We need the piece that joins the ring finger of a sensor glove to the hand, over the knuckle. Heights z are from the wrist, x runs to the thumb, y out of the back of the hand.

The knuckle's hinge is at x -19.5, y -0.6, z 79 and bends 90°. The back of the glove lies about 14 mm above it. The back panel ends at z 64. On the palm side the palm panel reaches z 92 and y -3. The neighbouring fingers' pieces meet this one at x -29.7 and -9.3; the webs there are at z 88.5 and 96.

Beyond the web a finger stall with an 18 mm bore begins at z 99 and is sewn over this piece. It needs a lap of at least 5 mm. Indoor use on sweating skin; 20 pieces a year.

Bending the knuckle by 90° opens an arc of about 14 x 1.57 = 22 mm on the back, so this piece has to stretch. It is white stretch cloth, 0.5 mm thick, laser cut, sewn to a ring at its finger end, and set with steam on a last of the hand. The ring's seam runs along its palm side. The program draws the finished piece: the cloth is cut 6 mm larger along each edge that is flatlocked, and the machine trims this off as it joins the edges.

It starts at z 64, well below the hinge, and runs to z 105. That spreads the stretch over the 35 mm between the back panel and the stall. Below the web it is an open tongue over the back, since the palm panel covers the other side. Above the higher web, at z 96, it is a closed ring round the finger.

The ring is 18 mm across outside, to fit the stall's bore, and runs 6 mm into it for the seam.

CAD program (build123d, mm):

```python
"""Ring root."""

import functools
import math
from collections import namedtuple
from build123d import *

CLOTH = 0.5
LAP = 6
PALM_ROWS = [(-5.6, -30, 29, -20, 20, 2.6), (4, -31, 29, -20, 20, 2.6), (12, -33, 30, -20, 20, 2.6), (20, -35, 31, -19, 20, 2.6), (28, -38, 32, -18, 19, 2.7), (36, -40, 33, -17, 18.5, 3),
             (44, -42, 34, -15, 18, 3.4), (52, -44, 35, -14, 17.5, 3.6), (60, -45, 36, -12, 17, 3.6), (68, -46, 36.3, -11, 16, 3.6), (76, -47, 36.3, -11, 14, 3.6)]
PALM_FULLNESS = 2.6
MOUNDS = [((24, -14, 27), 19, 19, 13), ((-26, -16, 30), 20, 20, 3), ((-4, -16, 48), 16, 16, -3), ((-8, -11, 70), 20, 4, -1.2), ((-8, -12, 81), 15, 7, 2.5), ((-18, 12, 89), 10, 8, -1.2),
          ((-19, 17, 57), 10, 16, -3)]
MOUND_FADE = 14
PALM_BOTTOM = PALM_ROWS[1][0]  # seam to the cuff, so that each piece comes off its last
SIDE_SEAM_Y = -3
WEBS = [(-50, 81), (-39, 86), (-29.7, 88.5), (-20, 97), (-9.3, 96), (2, 98), (13.1, 95), (24, 90), (39, 88)]  # x, z
KNUCKLE_ZONE, KNUCKLE_ROOM, WEB_SLOPE, WEB_SHARE = (58, 74), 0.7, 8, 0.3  # where the palm takes the fingers' outline, and how far outside it; the length over which it thins, and to what
BACK_TOP = 64  # beyond it, each knuckle has a stretch tongue of its own
Finger = namedtuple("Finger", "knuckle fan flex radius band lower upper joint seam cell palm")
FINGERS = {
    "Index": Finger(knuckle=(24.4, 1.8, 78), fan=3, flex=8, radius=11, band=18, lower=10, upper=35, joint=33, seam=18, cell=(13.1, 50), palm=88),
    "Middle": Finger(knuckle=(2, 5.9, 80), fan=0, flex=11, radius=10.5, band=18, lower=19, upper=41, joint=39, seam=21, cell=(-9.3, 13.1), palm=93),
    "Ring": Finger(knuckle=(-19.5, -0.6, 79), fan=0, flex=-2, radius=9.5, band=17, lower=18, upper=40, joint=38, seam=20, cell=(-29.7, -9.3), palm=92),
    "Little": Finger(knuckle=(-37.1, 4.6, 69), fan=-6, flex=8, radius=8.5, band=8.5, lower=16, upper=36, joint=32, seam=20, cell=(-60, -29.7), palm=83),
}
ROOT_DEPTH = 10  # how far below the lower band a finger's round begins
IN_HAND = {name: Pos(f.knuckle) * Rot(0, f.fan, 0) * Rot(f.flex, 0, 0) for name, f in FINGERS.items()}
BASE = (Align.CENTER, Align.CENTER, Align.MIN)


def point(frame, *xyz):
    return (frame * Pos(*xyz)).position


def row_at(rows, z):
    """The row at z, on curves that pass through the given rows and never overshoot them."""
    k = next((k for k in range(len(rows) - 1) if z <= rows[k + 1][0]), len(rows) - 2)
    h, out = rows[k + 1][0] - rows[k][0], []
    t = (z - rows[k][0]) / h
    for column in range(len(rows[0])):
        rates = [(b[column] - a[column]) / (b[0] - a[0]) for a, b in zip(rows, rows[1:])]
        p, q = [rates[0], *(2 * a * b / (a + b) if a * b > 0 else 0 for a, b in zip(rates, rates[1:])), rates[-1]][k:k + 2]
        out.append((1 - t) ** 2 * ((1 + 2 * t) * rows[k][column] + t * h * p) + t * t * ((3 - 2 * t) * rows[k + 1][column] + (t - 1) * h * q))
    return out


def eased(rows, step):
    """Rows at even steps: a loft through uneven sections bulges."""
    count = round((rows[-1][0] - rows[0][0]) / step)
    return [row_at(rows, rows[0][0] + (rows[-1][0] - rows[0][0]) * k / count) for k in range(count + 1)]


def rays(count):
    return [Vector(math.cos(math.tau * k / count), math.sin(math.tau * k / count)) for k in range(count)]


def ring(z, x0, x1, y0, y1, front=2.0, back=None, count=24):
    """An oval at height z. Fullness 2 is an ellipse, 4 nearly a rounded box; front is the palm side."""
    a, b, points = (x1 - x0) / 2, (y1 - y0) / 2, []
    for ray in rays(count):
        n = back if back and ray.Y > 0 else front
        r = (abs(ray.X) ** n + abs(ray.Y) ** n) ** (-1 / n)
        points.append(Vector(x0 + a + a * r * ray.X, y0 + b + b * r * ray.Y, z))
    return points


def outward(points):
    """The outward direction at each point of a ring, in the ring's plane."""
    quarter = len(points) // 4
    up = (points[quarter] - points[0]).cross(points[2 * quarter] - points[0])
    return [(points[(k + 1) % len(points)] - points[k - 1]).cross(up).normalized() for k in range(len(points))]


def grown(rings, by):
    """The rings of the surface that lies so far outside; the two end rings stay in their planes."""
    out = []
    for i, points in enumerate(rings):
        below, above, moved = rings[max(i - 1, 0)], rings[min(i + 1, len(rings) - 1)], []
        for k, (p, flat) in enumerate(zip(points, outward(points))):
            normal = (points[(k + 1) % len(points)] - points[k - 1]).cross(above[k] - below[k]).normalized()
            moved.append(p + (normal if 0 < i < len(rings) - 1 else flat / max(flat.dot(normal), 0.5)) * by)
        out.append(moved)
    return out


def reach(outline, centre, ray):
    """How far an outline in a plane of constant z lies from centre, along the ray."""
    c, s, x, y = ray.X, ray.Y, centre.X, centre.Y
    local = [((px - x) * c + (py - y) * s, (py - y) * c - (px - x) * s) for px, py in outline]
    return max(u0 + (u1 - u0) * v0 / (v0 - v1) for (u0, v0), (u1, v1) in zip(local, local[1:] + local[:1]) if v0 * v1 <= 0 and v0 != v1)


def flat(points):
    return [(p.X, p.Y) for p in points]


def hoops(rings):
    return [Wire(Edge.make_spline(r, periodic=True, parameters=list(range(len(r) + 1)))) for r in rings]


def lofted(rings):
    return Solid.make_loft(hoops(rings))


def smooth(value, low, high):
    return math.sin(math.pi / 2 * min(1, max(0, (value - low) / (high - low)))) ** 2


def web_z(x):
    return row_at(WEBS, x)[1]


@functools.cache
def knuckle_line():
    """The middles of the four fingers where they leave the hand, and the outline of a cloth drawn round them."""
    middles = [point(IN_HAND[name], 0, 0, f.lower - ROOT_DEPTH / 2) for name, f in FINGERS.items()]
    sides = [max((c + ray * (f.radius + KNUCKLE_ROOM) for c, f in zip(middles, FINGERS.values())), key=ray.dot) for ray in rays(72)]
    return middles, flat(sides)


def palm_ring(z, count=56):
    _, x0, x1, y0, y1, back = row_at(PALM_ROWS, min(z, PALM_ROWS[-1][0]))
    plain = ring(z, x0, x1, y0, y1, PALM_FULLNESS, back, count)
    if share := smooth(z, *KNUCKLE_ZONE):
        (index, *_, little), outline = knuckle_line()
        centre = Vector((x0 + x1) / 2, (y0 + y1) / 2, z)
        plain = [p + (p - centre) * share * (reach(outline, centre, (p - centre).normalized()) / (p - centre).length - 1) for p in plain]
        for k, p in enumerate(plain):
            spine = little + (index - little) * min(1, max(0, (p.X - little.X) / (index.X - little.X)))
            thinned = (1 - WEB_SHARE) * smooth(z - web_z(p.X), 1 - WEB_SLOPE, 1)
            plain[k] = p + (Vector(spine.X, spine.Y, z) - p) * thinned

    def swell(p):
        return sum(h * math.exp(-((p.X - x) ** 2 + (p.Y - y) ** 2) / wide ** 2 - ((p.Z - at) / high) ** 2) for (x, y, at), wide, high, h in MOUNDS)

    return [p + n * smooth(z, PALM_BOTTOM, PALM_BOTTOM + MOUND_FADE) * swell(p) for p, n in zip(plain, outward(plain))]


@functools.cache
def palm_rings():
    heights = [row[0] for row in eased(PALM_ROWS[:-2], 3.2)]
    return [palm_ring(z) for z in heights + list(range(round(heights[-1]) + 2, max(z for _, z in WEBS) + 4, 2))]


def slab(low, high):
    return Solid.make_box(*(b - a for a, b in zip(low, high)), Plane(low))


@functools.cache
def hand_body(wall=0.0):
    """The hand from the cuff to the webs, with the beginnings of its four fingers; with a wall, the room inside."""
    with BuildPart() as webs:
        with BuildSketch(Plane.XZ):
            with BuildLine():
                line = Spline(*((x, web_z(x) - wall) for x in range(WEBS[0][0], WEBS[-1][0] + 1, 2)))
                Polyline(line @ 1, (WEBS[-1][0], 120), (WEBS[0][0], 120), line @ 0)
            make_face()
        extrude(amount=50, both=True)
    with BuildPart() as hand:
        add(lofted(grown(palm_rings(), -wall) if wall else palm_rings()))
        add(webs.part, mode=Mode.SUBTRACT)
        for name, f in FINGERS.items():
            with Locations(IN_HAND[name] * Pos(0, 0, f.lower - ROOT_DEPTH - wall)):
                Cylinder(f.radius - CLOTH - wall, f.seam - f.lower + ROOT_DEPTH + 2 * (LAP + wall), align=BASE)
    return hand.part


@functools.cache
def hand_shell():
    with BuildPart() as shell:
        add(hand_body())
        split(bisect_by=Plane.XY.offset(PALM_BOTTOM), keep=Keep.TOP)
        add(hand_body(CLOTH), mode=Mode.SUBTRACT)
    return shell.part


def palm_cut(name):
    """The palm panel's share of a finger's cell."""
    return slab((-100, -100, 0), (100, SIDE_SEAM_Y, FINGERS[name].palm))


name = "Ring"
low = BACK_TOP
high = None

f = FINGERS[name]
with BuildPart() as cloth:
    add(hand_shell())
    add(slab((f.cell[0], -100, low), (f.cell[1], 100, high or point(IN_HAND[name], 0, 0, f.seam + LAP).Z)), mode=Mode.INTERSECT)
    add(palm_cut(name), mode=Mode.SUBTRACT)

result = cloth.part
```
